- Job: closes the near end of a linear module and carries the sockets of its limit and home sensors.
- Datum: y from the module's centre line, z up from its mounting face, seen in the plate's own frame.
- Body: 120 mm wide, with M5 threads at y ±40, z 12, about 10 mm deep.
- Cover: runs 12 mm past the body's end. Its underside is at z 66 within y ±33 and falls to z 61.5 at y ±39. Two M4 screws hold it at y ±24, 6 mm from its end.
- Limit socket: M12 x 1 at y 16, z 10. Home socket: M8 x 1 at y 20, z 24. Both have 11.5 mm of thread.
- Their moulded plugs are 15 and 10 mm across.
- The bench is at z 0. Nothing may stand out where cables are plugged in, apart from the sockets.
- Loads: the cover, and hand force on the plugs.
- Indoor workshop; 300 a year.

The cover leaves 12 mm beyond the body, and the plate fills it. That gives an M4 cover thread 4 mm of metal on each side, and takes the whole thread of both sockets. It is milled from 6061-T6 plate and anodised.

The top touches the cover only under its crown, at z 66. Towards the edges it drops to z 61.3, so 0.2 mm stays free and the cover can't rock on its rims.

The sockets screw straight into the plate, without nuts behind it. Their centres are √(4² + 14²) = 14.6 mm apart. The two plugs need 12.5 mm, so about 2 mm remains between them, and the larger one clears the bench by 2.5 mm. The M5 heads sink 5 mm, flush with the outer face, and still have 7 mm of plate under them.

The part in build123d (millimetres):

```python
"""Socket plate."""

from types import SimpleNamespace as Sizes
from build123d import *

LEAD_IN = 0.5  # chamfer on bores and spigots
PITCH = {3: 0.5, 4: 0.7, 5: 0.8, 6: 1, 8: 1, 12: 1}  # M8 and M12 are fine threads here
CLEARANCE = {3: 3.4, 4: 4.5, 5: 5.5, 6: 6.6}
COUNTERBORE = {3: 6.5, 4: 8, 5: 9.5, 6: 11}
RAIL_15 = Sizes(width=15, height=15, waist=11, pitch=60, screw=4, head=7.5, sink=5.3, top=28, gap=4.3,
                block_width=34, block_length=61.4, steel=39.4, holes=(26, 26), thread=5, grease_z=22.5)
RAIL_15_LOW = Sizes(width=15, height=10, waist=12.6, pitch=40, screw=3, head=6, sink=4.5, top=16, gap=4,
                    block_width=32, block_length=42.1, steel=26.7, holes=(20, 25), thread=4, grease_z=None)
SCREW_16 = Sizes(d=16, lead=10, journal=36, thread=14, end_d=10, end=15, tail=11, nut_d=28, nut_length=57,
                 flange_d=48, flange=10, flats=40, circle=38, bolt=5)  # nut to DIN 69051 form B
SCREW_12 = Sizes(d=12, lead=5, journal=26, thread=8, end_d=6, end=12, tail=8.5, nut_d=24, nut_length=40,
                 flange_d=40, flange=10, flats=30, circle=32, bolt=4)
BEARING_7001 = Sizes(bore=12, d=28, width=8, ring=17)
BEARING_6000 = Sizes(bore=10, d=26, width=8, ring=15)
BEARING_708 = Sizes(bore=8, d=22, width=7, ring=12.5)
BEARING_606 = Sizes(bore=6, d=17, width=6, ring=10.8)
CIRCLIP_10 = Sizes(groove=9.6, slot=1.1, t=1, width=1.8, lug=3.3)  # DIN 471
CIRCLIP_6 = Sizes(groove=5.7, slot=0.8, t=0.7, width=1.3, lug=2.7)
MOTOR_60 = Sizes(side=60, flange=6, pilot=50, spigot=3, circle=70, bolt=5, shaft_d=14, shaft=30, plug=(34.7, 5), plug_out=9)
MOTOR_40 = Sizes(side=40, flange=5, pilot=30, spigot=2.5, circle=46, bolt=4, shaft_d=8, shaft=25, plug=(23.5, 3), plug_out=7)
END_PLATE = 12
COVER_T = 2.5
KEEL = Sizes(run=6, r=8, play=0.2)  # a cover's underside drops to its edge's level within this run; it is a dust guard, and no shelf
CAP = Sizes(t=4, spigot=2.5, gap=0.5)  # the gap lets the spigot clamp the outer rings
WIDE = Sizes(  # X and Y
    name="", half=60, crown=68.5, crown_half=33, cover_half=49.5, cover_z=61.5,
    ear_in=51, ear_out=63, ear_low=54.5, ear_top=71, carriage=100, ear_pitch=62,
    wall=4, floor=4, trough=30, seat=17, shoulder=45.5, shoulder_z=19,
    rail=RAIL_15, rail_z=17, rail_y=(-38, 38), block_x=31, web_half=55, web_top=59.5,
    screw=SCREW_16, axis=35, nut_x=36, nut_turn=90, nipple_aim=85, bracket=(46, 36, 14, 54), bracket_holes=(4, 16, 28),
    motor=MOTOR_60, flange_x=118, shaft_gap=2, coupling=(30, 31), lock_nut=(22, 8), spacer=8,
    fixed=BEARING_7001, floating=BEARING_6000, circlip=CIRCLIP_10, lip=4, cap=34, cap_pitch=26,
    tower=31, tower_top=60, foot=12, foot_y=40, foot_bolt=5, foot_screw=16, foot_dowel=5, notch=(-23.5, -9.5, 9),
    bumper=20, bumper_d=16, bumper_y=27, bumper_z=53, stop=13, overtravel=10,
    tail=35, sensor_at=(13, 4), flag_x=6, flag_length=20, distributor_at=(158, 38),
    lead_clip=Sizes(at=(6.3, 4), turn=0, span=8.6, high=2.7, low=0.5))
SLIM = Sizes(  # Z
    name="Z ", half=45, crown=67, crown_half=24, cover_half=34.5, cover_z=60.5,
    ear_in=35.5, ear_out=45.5, ear_low=54.5, ear_top=68.5, carriage=76, ear_pitch=56,
    wall=2.5, floor=7, channel=21, seat=12, shoulder=33, shoulder_z=20,
    rail=RAIL_15_LOW, rail_z=6, rail_y=(0,), block_x=21.25, web_half=38, web_top=28, leg_in=30, leg_top=59,
    screw=SCREW_12, axis=44, nut_x=10, nut_turn=0, nipple_aim=60, bracket=(30, 56, 28, 60), bracket_holes=(-5, 18, 44),
    motor=MOTOR_40, flange_x=-10, shaft_gap=1, coupling=(20, 24), lock_nut=(16, 6), spacer=5,
    fixed=BEARING_708, floating=BEARING_606, circlip=CIRCLIP_6, lip=3, cap=28, cap_pitch=21,
    tower=19, tower_top=60, foot=22, foot_y=28, foot_bolt=4, foot_screw=6, foot_dowel=14, notch=(-23.5, -13.5, 6),
    bumper=8, bumper_d=12, bumper_y=32, bumper_z=28, stop=5, overtravel=5,
    tail=16, sensor_at=(-27.5, 12), flag_x=26, flag_length=22, distributor_at=(19, 26),
    lead_clip=Sizes(at=(-21, 12), turn=180, span=3, high=3.2, low=-4.5))
for m in (WIDE, SLIM):  # places along the drive line follow from the units' lengths
    m.joint_x = m.flange_x + m.motor.shaft + m.shaft_gap / 2
    m.screw_x = m.joint_x + m.shaft_gap / 2 + m.screw.end + m.screw.journal
    m.pair_x = m.screw_x - 2 * m.fixed.width
    m.housing_x = m.pair_x - CAP.spigot + CAP.gap
    m.housing = m.screw_x + m.lip - m.housing_x
    m.block_top = m.rail_z + m.rail.top
    m.ear_y = (m.ear_in + m.ear_out) / 2
    m.under_crown = m.crown - COVER_T
    m.lip_bore = m.fixed.d - 5
END_SCREW = Sizes(y=40, z=12)
COVER_SCREW_Y = 24
LIMIT_SOCKET = Sizes(y=-16, z=10, thread=12, flats=14, out=7)  # M12, A-coded (IEC 61076-2-101)
HOME_SOCKET = Sizes(y=-20, z=24, thread=8, flats=10, out=5)  # M8, A-coded (IEC 61076-2-104)
UP = (0, 0, 1)
BACK = (-1, 0, 0)
HANGING = (Align.CENTER, Align.CENTER, Align.MAX)


def holes(kind, face, points, d, depth, through=True, size=None, wide=0, sink=0):
    """A pattern of holes that open toward face: d across to depth, and wide across to sink."""
    return Sizes(kind=kind, face=face, points=list(points), d=d, depth=depth, through=through, size=size, wide=wide, sink=sink, slot=0)


def clear(size, face, points, depth, sink=0):
    return holes("drill", face, points, CLEARANCE[size], depth, size=size, wide=COUNTERBORE[size], sink=sink)


def tapped(size, face, points, depth, through=False):
    return holes("tap", face, points, size - PITCH[size], depth + (0 if through else 2 * PITCH[size]), through, size, size, depth)


def cut_holes(table):
    """Cuts every pattern of a hole table into the part being built."""
    for h in vars(table).values():
        with Locations(*[Plane(p, z_dir=h.face) for p in h.points]):
            if h.sink:
                Cylinder(h.wide / 2, h.sink, align=HANGING, mode=Mode.SUBTRACT)
            if h.depth > h.sink:
                Cylinder(h.d / 2, h.depth, align=HANGING, mode=Mode.SUBTRACT)
            if h.kind == "bore":
                Cone(h.d / 2, h.d / 2 + LEAD_IN, LEAD_IN, align=HANGING, mode=Mode.SUBTRACT)
            if h.kind == "countersink":
                Cone(h.d / 2, h.wide / 2, (h.wide - h.d) / 2, align=HANGING, mode=Mode.SUBTRACT)
        if h.slot:
            first, second = map(Vector, h.points)
            with BuildSketch(Plane(second, second - first, h.face)) as slot:
                SlotOverall(h.slot, h.wide)
            extrude(slot.sketch, -h.sink, mode=Mode.SUBTRACT)


def outline(corners, plane=Plane.YZ):
    """A sketch through corners (a, b), or (a, b, radius) where one is rounded."""
    turn = sum(p[0] * q[1] - q[0] * p[1] for p, q in zip(corners, corners[1:] + corners[:1]))
    with BuildSketch(plane) as sketch:
        Polygon(*[c[:2] for c in corners[::1 if turn > 0 else -1]], align=None)
        for c in corners:
            if len(c) == 3:
                fillet(sketch.vertices().sort_by_distance((c[0], c[1], 0))[0], c[2])
    return sketch.sketch


def both_sides(half):
    """A symmetric outline from its right half, which runs from the bottom to the top."""
    return half + [(-c[0], *c[1:]) for c in reversed(half)]


def pair(pitch, middle=0):
    return middle - pitch / 2, middle + pitch / 2


def grid(xs, ys, zs):
    return [(x, y, z) for y in ys for x in xs for z in zs]


def cover_seat(m):
    """The top of an end plate, which bears on the cover's crown only."""
    return [(m.crown_half + KEEL.run - KEEL.play, m.cover_z - KEEL.play, KEEL.r), (m.crown_half - 0.5, m.under_crown)]


END_PLATE_OUTLINE = both_sides([(WIDE.half, 0, 1), (WIDE.half, WIDE.cover_z - KEEL.play, 3), *cover_seat(WIDE)])
END_PLATE_HOLES = Sizes(  # x = 0 is the outer face
    screws=clear(5, BACK, grid([0], pair(2 * END_SCREW.y), [END_SCREW.z]), END_PLATE, sink=5),
    cover=tapped(4, UP, grid([END_PLATE / 2], pair(2 * COVER_SCREW_Y), [WIDE.under_crown]), 9))
SOCKET_PLATE_HOLES = Sizes(
    **vars(END_PLATE_HOLES),
    limits=tapped(LIMIT_SOCKET.thread, BACK, [(0, -LIMIT_SOCKET.y, LIMIT_SOCKET.z)], END_PLATE, through=True),
    home=tapped(HOME_SOCKET.thread, BACK, [(0, -HOME_SOCKET.y, HOME_SOCKET.z)], END_PLATE, through=True))
corners = END_PLATE_OUTLINE
length = END_PLATE
table = SOCKET_PLATE_HOLES
plane = Plane.YZ

with BuildPart() as part:
    extrude(outline(corners, plane), length)
    cut_holes(table)

result = part.part
```
